The hub carries a rubber tyre on a small indoor robot, with 4 N of load and 0.078 N m at stall, and must push on and pull off by hand. Taking the middle of the tread as datum, its shaft, 5.4 mm across with two flats 3.7 mm apart, has a shoulder 15.7 mm inboard and ends 7.7 mm inboard; the tyre has two beads with a 50.4 mm bore, 20 mm apart, which need about 3% of stretch to grip. Two domed bolt heads, 5.6 mm across, stand 21.8 mm from the axis and reach to 11.8 mm inboard, and the yearly need is 40,000.

Stretching a 50.4 mm bead by 3% asks for a 52 mm seat. Between the two seats I raise a band 53.6 mm across and 19.8 mm wide, which fits the gap between the beads and keeps them apart. The rim ends 11.7 mm inboard, just short of the bolt heads.

The part is moulded in ABS, with walls of about 1.4 mm in the face and spokes. Five spokes join the rim to a dished centre, and five gussets 1.2 mm thick brace the long boss, because the shaft ends well inboard of the tread.

The boss is 8.6 mm across and stops on the shaft's shoulder. Its socket is 8.3 mm deep. The flats drive with 0.1 mm of play, and two ribs on the round sides, 0.1 mm tight, spring the socket oval and hold the wheel on. I expect about 50 N to push it on or off, to be tested. Beyond the socket the boss is cored out to 5 mm, with a 2 mm hole in the floor between.

The part in CadQuery (millimetres):

```python
"""Wheel hub."""

import cadquery as cq
from math import atan, cos, degrees, radians, sin, tan

DRAFT, PIN_DRAFT = 1, 0.6  # degrees, on most moulded walls, and on the band and the outside of the boss
RIB_GRIP, RIB_W, SOCKET_PLAY = 0.1, 1, 0.1  # two facing ribs spring the socket oval, which holds the wheel on its shaft
WHEEL_RIB_L = 8
LEAD_IN = 0.3
TRACK = 118
RIM_D, RIM_W, LIP_D, LIP_DEPTH, BARREL_D = 52, 24.4, 49, 1, 46.2
BAND_D, BAND_W, INNER_BARREL_D = 53.6, 19.8, 49  # the band keeps the beads apart
RIM_BACK_Z, RIM_BACK_CHAMFER = -11.7, 0.5  # the rim passes the motor bolts' heads by 1
SPOKES, SPOKE_TIP_W, SPOKE_WALL = 5, 5.5, 1.4
FACE_Z, FACE_DROP, SPOKE_BACK_Z = 10, 1.3, 1
GAP_FROM, GAP_ROOT_W, GAP_R = 11.5, 6, 2.5
DISH_D, DISH_DEPTH = 15.4, 4
BOSS_D, BOSS_BORE, BOSS_FLOOR, BOSS_SCREW_D = 8.6, 5, 1.4, 2
GUSSET_T, GUSSET_Z = 1.2, -8
CASE_T = 18.6
SHAFT_D, SHAFT_AF, SHAFT_OUT, FLAT_L = 5.4, 3.7, 9, 8  # the TT gear motor's two-flat shaft
MOTOR_Y = 33
LEAN, PIN_LEAN = tan(radians(DRAFT)), tan(radians(PIN_DRAFT))
TIP_Z = CASE_T / 2 + SHAFT_OUT
SHOULDER_Z = TIP_Z - FLAT_L
BOSS_END_Z = MOTOR_Y + SHOULDER_Z - TRACK / 2
SOCKET_Z = BOSS_END_Z + FLAT_L + LEAD_IN


def polar(r, angle):
    return r * cos(radians(angle)), r * sin(radians(angle))


def level(z):
    return cq.Workplane("XY", origin=(0, 0, z))


def revolved(*points):
    """A section through (radius, z) points, revolved about Z."""
    return cq.Workplane("XZ").polyline(points).close().revolve(360, (0, 0), (0, 1))


def two_flats(d, across, z, height, taper=0):
    """A round bar with two flats that face along Y."""
    flats = level(z).rect(d + 1, across).extrude(height, taper=taper)
    return level(z).circle(d / 2).extrude(height, taper=taper).intersect(flats)


def spoke_gap(grow, z):
    """The outline of the opening between two spokes, about +X, grown all round. It runs out past the rim."""
    tip_x, tip_y = polar(BARREL_D / 2, 180 / SPOKES - degrees(SPOKE_TIP_W / BARREL_D))
    far = (2 * tip_x - GAP_FROM, 2 * tip_y - GAP_ROOT_W / 2)
    return (
        level(z)
        .polyline([(GAP_FROM, -GAP_ROOT_W / 2), (far[0], -far[1]), far, (GAP_FROM, GAP_ROOT_W / 2)])
        .close()
        .offset2D(-GAP_R)  # in and out again, to round the corners
        .offset2D(GAP_R + grow)
    )


def shaft_socket(mouth, end, rib_length):
    """The push fit on the TT motor's 5.4 two-flat shaft: the flats drive, two ribs on the round sides hold, and a taper leads in to them."""
    d, across, lead = SHAFT_D + SOCKET_PLAY, SHAFT_AF + SOCKET_PLAY, end - mouth - rib_length
    lead_taper = degrees(atan((LEAD_IN + SOCKET_PLAY) / 2 / lead))
    return (
        two_flats(d, across, mouth, end - mouth)
        .cut(level(end).rect(d + RIB_W, RIB_W).extrude(-rib_length))
        .union(two_flats(SHAFT_D - RIB_GRIP, SHAFT_AF, mouth, end - mouth))
        .union(two_flats(d + LEAD_IN, across + LEAD_IN, mouth, lead, lead_taper))
    )


top, band, dish, floor = RIM_W / 2, BAND_W / 2, DISH_D / 2, FACE_Z - DISH_DEPTH
under, lip, mid = floor - SPOKE_WALL, RIM_W / 2 - LIP_DEPTH, SPOKE_WALL / 2
barrel, seat = BARREL_D / 2 - (lip - SPOKE_BACK_Z) * LEAN, RIM_D / 2 - (top - band) * LEAN

# the wall round one opening
collar = spoke_gap(SPOKE_WALL, FACE_Z).extrude(SPOKE_BACK_Z - FACE_Z, taper=DRAFT / 2).intersect(
    revolved((0, SPOKE_BACK_Z), (RIM_D / 2, SPOKE_BACK_Z), (RIM_D / 2, FACE_Z - FACE_DROP - mid), (0, FACE_Z - mid))
)
opening = spoke_gap(0, lip).extrude(SPOKE_BACK_Z - lip, taper=DRAFT).intersect(
    revolved((0, SPOKE_BACK_Z), (barrel, SPOKE_BACK_Z), (BARREL_D / 2, lip), (0, lip))
)
gusset = (
    level(under + 0.5)
    .center((BOSS_D / 2 + dish) / 2, 0)
    .rect(dish - BOSS_D / 2 + 2, GUSSET_T)
    .extrude(GUSSET_Z - under, taper=DRAFT / 2)
    .intersect(revolved((0, GUSSET_Z), (BOSS_D / 2 - 0.5, GUSSET_Z), (dish + mid, under), (dish + mid, floor), (0, floor)))
)

hub = revolved(  # rim, face and boss
    (LIP_D / 2, top), (seat - LEAD_IN, top), (seat, top - LEAD_IN), (RIM_D / 2, band), (BAND_D / 2, band),
    (BAND_D / 2 - PIN_LEAN * BAND_W, -band), (RIM_D / 2, -band), (seat, RIM_BACK_Z + LEAD_IN), (seat - LEAD_IN, RIM_BACK_Z),
    (INNER_BARREL_D / 2 + RIM_BACK_CHAMFER, RIM_BACK_Z), (INNER_BARREL_D / 2, RIM_BACK_Z + RIM_BACK_CHAMFER),
    (INNER_BARREL_D / 2 - (top + SPOKE_BACK_Z) * LEAN, SPOKE_BACK_Z), (barrel + 0.5, SPOKE_BACK_Z), (barrel + 0.5 - FACE_Z * LEAN, FACE_Z - FACE_DROP - SPOKE_WALL),
    (dish + SPOKE_WALL, FACE_Z - SPOKE_WALL), (dish + SPOKE_WALL - DISH_DEPTH * LEAN, under), (BOSS_D / 2 + PIN_LEAN * (under - BOSS_END_Z), under),
    (BOSS_D / 2, BOSS_END_Z), (BOSS_SCREW_D / 2, BOSS_END_Z), (BOSS_SCREW_D / 2, SOCKET_Z + BOSS_FLOOR), (BOSS_BORE / 2, SOCKET_Z + BOSS_FLOOR),
    (BOSS_BORE / 2 + (floor - SOCKET_Z) * LEAN, floor), (dish - DISH_DEPTH * LEAN, floor), (dish, FACE_Z), (GAP_FROM, FACE_Z),
    (BARREL_D / 2 - (lip - FACE_Z + FACE_DROP) * LEAN, FACE_Z - FACE_DROP), (BARREL_D / 2, lip), (LIP_D / 2 - LIP_DEPTH * LEAN, lip),
)
for i in range(SPOKES):
    spoke_angle = i * 360 / SPOKES
    gap_angle = spoke_angle + 180 / SPOKES
    hub = (
        hub.union(collar.rotate((0, 0, 0), (0, 0, 1), gap_angle))
        .cut(opening.rotate((0, 0, 0), (0, 0, 1), gap_angle))
        .union(gusset.rotate((0, 0, 0), (0, 0, 1), spoke_angle))
    )

result = hub.cut(shaft_socket(BOSS_END_Z, SOCKET_Z, WHEEL_RIB_L))
```
